Each robot has four small ducted thrusters, so we need 80 a year of the piece that forms the front of the duct and keeps out anything thicker than 20 mm. Measured aft from the inlet, the propeller's hub starts at 11 mm and its blades at about 18, with tips 47 mm across; the rear half of the duct has a 49 mm bore and a 53 mm spigot that starts at 31 mm, with pilot holes for 2 mm thread-forming screws on two opposite sides at 35 mm, and a shoulder at 40.5. The outside should not exceed 60 mm, and the piece must come off for cleaning out sand and weed.

Thin vanes inside a ring print well in PA12, and 80 a year don't pay for a mould. The guard is sanded and painted, except in the recess at its rear. Printed PA12 can stray by about 0.3 mm at this size, and the recess has only 0.2 mm of play on its diameter, so it stays bare and is sanded until it slips on.

The ring is 57 mm outside and 40 mm long. Its mouth is 52 mm wide and narrows to the 49 mm bore within 5 mm, which leads the water in. At the rear a 53.2 mm recess, 9 mm long, slips over the spigot with 0.1 mm of play all round and leaves a 1.9 mm wall. Two countersunk screws hold it there, flush with the outside, so it comes off without touching the propeller.

Eight vanes, 1.4 mm thick, run to a 10 mm hub. At the rim they are about 17 mm apart, so a 20 mm object can't enter. Vanes and hub end at 9 mm, which leaves 2 mm to the propeller's hub and about 9 mm to its blades. A 12 mm rod still passes between the vanes, so a fingertip can reach the blades: the robot must be switched off at its kill switch before anyone cleans an inlet or takes a guard off. The guard itself says so: SWITCH OFF BEFORE CLEANING is painted on the ring through a mask, yellow on black, in three lines of 5 mm letters under a clear coat. It stands on both sides, midway between the screws, so one always faces away from the hull, whichever way round the guard is put on. The letters don't stop a finger, but a finer grille would block more of the inlet and catch more weed.

CAD program (OpenSCAD, mm):

```openscad
// Pod guard. Front half of a small thruster's duct, with its inlet vanes.

$fn = 96;

POD_D = 57;
POD_BORE = 49;
POD_JOINT = 40;
POD_VANES = 8;
SCREW = 2;
CLEAR = 2.2;
SUNK_HEAD = 2.24;  // ISO 10642, times the thread

module duct() {
    r = POD_D / 2;
    bore = POD_BORE / 2;
    rotate_extrude()
        polygon([
            [bore + 1.5, 0],
            [r - 1.5, 0], [r, 1.5],
            [r, POD_JOINT - 1], [r - 1, POD_JOINT],
            [bore + 2.1, POD_JOINT],
            [bore + 2.1, POD_JOINT - 9],
            [bore, POD_JOINT - 9],
            [bore, 5]
        ]);
}

module hub() {
    rotate_extrude()
        polygon([[0, 0], [2, 0], [2.5, 1.5], [3.5, 1.5], [5, 3], [5, 9], [0, 9]]);
}

module vanes() {
    for (k = [0 : POD_VANES - 1])
        rotate([0, 0, 360 * k / POD_VANES])
            translate([4, -0.7, 3])
                cube([POD_BORE / 2 + 2 - 4, 1.4, 6]);
}

// Countersunk hole, down from z = 0
module sunk(depth) {
    head = SUNK_HEAD * SCREW;
    rotate_extrude()
        polygon([
            [0, -depth],
            [CLEAR / 2, -depth],
            [CLEAR / 2, (CLEAR - head) / 2],
            [head / 2, 0],
            [head / 2, 1],
            [0, 1]
        ]);
}

// Painted on the outside at +x and -x, midway between the screws: SWITCH OFF BEFORE CLEANING
difference() {
    union() {
        duct();
        hub();
        vanes();
    }
    for (a = [90, 270])
        rotate([0, 0, a])
            translate([POD_D / 2, 0, POD_JOINT - 5])
                rotate([0, 90, 0])
                    sunk(2.4);
}
```
